A folding table leaf swings on a 12 mm round steel bar, and two of these pieces join the bar to the underside of the leaf's 22 mm board panel. Each is centred on the bar. The bar's axis may lie up to 11 mm below the panel, since a deeper bar would lower the stowed leaf. The bar turns freely. When someone leans on the leaf's outer edge with 350 N, the panel tips over a rail 192 mm from the bar and pulls up on the bar with about 140 N, shared by the two pieces. Leaning at the fold presses the bar down with up to 500 N. The joint to the panel is made last, from below, with the bar already in place. It works indoors and is seen only when the leaf is up. 3,000 a year.

The bar is steel and the panel is board, so the piece is welded to one and screwed to the other. It is a flat mild steel plate, 64 mm across the bar, 40 mm along it and 4 mm thick. That puts the bar's axis 10 mm below the panel.

Four 4.5 mm holes lie 22 mm either side of the bar and 22 mm apart along it. A pull of 70 N on each piece puts about 18 N on a screw and bends the plate at no more than about 7 MPa. The downward load passes straight through the plate into the bar. At 22 mm out, the screw heads and the driver clear the 12 mm bar.

The outline and holes are laser cut with 3 mm corners, and the edges are tumbled smooth. Zinc plating comes after welding, so that it covers the seam.

The model, in FreeCAD:

```python
"""Bar plate."""

import FreeCAD as App
import Part
from FreeCAD import Vector

STEEL_T = 4
CORNER_R = 3
SCREW_HOLE = 4.5
BAR_PLATE_L = 40
BAR_PLATE_W = 64
BAR_SCREWS = [(x, y) for x in (-11, 11) for y in (-22, 22)]

plate = Part.makeBox(
    BAR_PLATE_L,
    BAR_PLATE_W,
    STEEL_T,
    Vector(-BAR_PLATE_L / 2, -BAR_PLATE_W / 2, 0),
)
corners = [e for e in plate.Edges if abs(e.tangentAt(e.FirstParameter).z) > 0.99]
plate = plate.makeFillet(CORNER_R, corners)

holes = [
    Part.makeCylinder(SCREW_HOLE / 2, STEEL_T + 2, Vector(x, y, -1))
    for x, y in BAR_SCREWS
]

result = plate.cut(holes)
Part.show(result)
```
